A cassette stage's gear housing is open on its outer side, the right one seen from the front. This part closes it, carries the outer end of the tilt shaft and anchors a ball stud. Measure Y back from a line 31 mm in front of the housing's foot, Z up from the foot's underside, and depth outward from the housing's face.

The housing's face spans Y 31 to 180 up to Z 35, and Y 40 to 152 up to Z 87. It has M4 threads at Y 56 and 139, Z 44 and 81, and 4 mm dowels at (42, 22) and (160, 22), standing 6 mm proud.

At Y 102, Z 70 sits a 28 × 8 bearing, its inner side level with the face, with a wave spring 1 mm thick behind it. The gears load it with up to 633 N.

The stud stands at Y 75, Z 80. Its shoulder bears on your inner side; its pilot is 8 mm across, 4 mm long and tapped M5. A blocked mechanism pulls on its ball, centred 11 mm from your inner side, with 1,520 N, nearly square to the stud.

A sheet cover lies on the top edge at Z 87, with an M3 screw at Y 117, depth 5. Yearly need: 40.

Bearing, stud and dowels all work from the inner face, so I mill that side in one set-up and then turn the plate over for the screw heads. It is 10 mm 6061, cut to the housing's outline.

The thickness follows from the bearing: 8 mm plus 1 mm of spring makes a seat 9 mm deep, and the last millimetre closes the hole and backs the spring.

The stud's pilot sits in an 8 mm recess, so the recess takes the side load and the screw keeps the stud from tipping. An M5 countersunk screw enters from outside. Between recess and countersink 2.6 mm of straight hole remains.

The first dowel has a round hole. The second has a slot that points at the first, because two holes drilled in separate pieces never match exactly. The M4 heads sink 4 mm into counterbores.

The cover's M3 thread is 5.5 mm deep. A spare one at Y 91 is only 4 mm deep, since there the tap drill for 5.5 would reach the bearing seat.

CAD program (CadQuery, mm):

```python
"""Side plate right.

The solid's X is the brief's Y, its Y the brief's Z, and its Z the depth from the housing's face.
In the constants X runs across the stage, and the housing's face lies at SIDE_X.
"""

import cadquery as cq

PITCH = {2.5: 0.45, 3: 0.5, 4: 0.7, 5: 0.8}
CLEAR = {2.5: 2.9, 3: 3.4, 4: 4.5, 5: 5.5, 6: 6.6}
SUNK_HEAD = 2.24
LEAD_IN, SMALL_LEAD_IN = 0.4, 0.3
BEARING_D = 28
BEARING_W = 8
DOWEL_D, DOWEL_L = 4, 12
SLOT_TRAVEL, SLOT_PLAY = 1, 0.03  # along and across the slot that takes the second dowel of a pair
DEPTH_PLAY = 0.5  # under the tip of a dowel or pilot
TILT_AT = 102, 70
FIXED_BALL = (59, 75, 80)
STUD_PILOT_D = 8
STUD_PILOT_L = 4
SIDE_X, SIDE_T = 70, 10
FOOT_Y, FOOT_H, TOWER_Y, TOWER_H, NOSE_R = (31, 180), 35, (40, 152), 87, 10
STEP_R = 6.5  # inside corners of the steps
SIDE_SCREWS = [(y, z) for y in (56, 139) for z in (44, 81)]
SIDE_DOWELS = [(42, 22), (160, 22)]
WAVE_T = 1  # fitted height of the wave spring
BEND_R = 1.5
COVER_TOP_SCREW, SPARE_TOP_HOLE = (75, 117), (75, 91)


def drill(mouth, diameter, depth):
    return mouth.circle(diameter / 2).extrude(depth)


def tap(mouth, size, depth):
    """A blind thread; the tap drill goes three pitches deeper."""
    return drill(mouth, size, depth).union(drill(mouth, size - PITCH[size], depth + 3 * PITCH[size]))


def dowel_hole(mouth, diameter, dowel_depth):
    """A blind reamed hole; its pilot goes deeper."""
    return drill(mouth, diameter, dowel_depth + DEPTH_PLAY).union(
        drill(mouth, diameter - 0.2, dowel_depth + 3 * DEPTH_PLAY)
    )


def dowel_slot(mouth, diameter, depth):
    """The second dowel of a pair only stops turning: its slot points at the first."""
    width = diameter + SLOT_PLAY
    return mouth.slot2D(SLOT_TRAVEL + width, width).extrude(depth)


def seat(plate, spot, diameter, depth, lead_in=LEAD_IN):
    """A round pocket in the housing side, with a chamfered mouth."""
    return (
        plate.cut(drill(cq.Workplane("XY").pushPoints([spot]), diameter, depth))
        .faces("<Z")
        .edges(cq.selectors.NearestToPointSelector((*spot, 0)))
        .chamfer(lead_in)
    )


def bracket():
    (toe, heel), (front, back) = FOOT_Y, TOWER_Y
    return (
        cq.Workplane("XY")
        .polyline([(toe, 0), (heel, 0), (heel, FOOT_H), (back, FOOT_H), (back, TOWER_H), (front, TOWER_H), (front, FOOT_H), (toe, FOOT_H)])
        .close()
        .extrude(SIDE_T)
        .edges("|Z")
        .edges(cq.selectors.NearestToPointSelector((front, TOWER_H, SIDE_T / 2)))
        .fillet(NOSE_R)
        .edges("|Z")
        .edges(cq.selectors.NearestToPointSelector((back, TOWER_H, SIDE_T / 2)))
        .fillet(BEND_R + 0.5)
        .edges("|Z")
        .edges(cq.selectors.BoxSelector((front - 1, FOOT_H - 1, 0), (back + 1, FOOT_H + 1, SIDE_T)))
        .fillet(STEP_R)
    )


def make_side_plate_right():
    stud = FIXED_BALL[1:]
    plate = (
        bracket()
        .faces(">Z")
        .workplane(origin=(0, 0, SIDE_T))
        .pushPoints(SIDE_SCREWS)
        .cboreHole(CLEAR[4], 8, 4)
    )
    # outer tilt bearing and its wave spring
    plate = seat(plate, TILT_AT, BEARING_D, BEARING_W + WAVE_T)

    first, second = SIDE_DOWELS
    plate = plate.cut(dowel_hole(cq.Workplane("XY").pushPoints([first]), DOWEL_D, DOWEL_L / 2))
    plate = plate.cut(dowel_slot(cq.Workplane("XY").pushPoints([second]), DOWEL_D, DOWEL_L / 2 + DEPTH_PLAY))

    plate = seat(plate, stud, STUD_PILOT_D, STUD_PILOT_L + DEPTH_PLAY, SMALL_LEAD_IN)
    plate = (
        plate.faces(">Z")
        .workplane(origin=(0, 0, SIDE_T))
        .pushPoints([stud])
        .cskHole(CLEAR[5], SUNK_HEAD * 5, 90)
    )

    for (x, y), depth in ((COVER_TOP_SCREW, 5.5), (SPARE_TOP_HOLE, 4)):
        plate = plate.cut(tap(cq.Workplane("XZ", origin=(y, TOWER_H, x - SIDE_X)), 3, depth))
    return plate


result = make_side_plate_right()
```
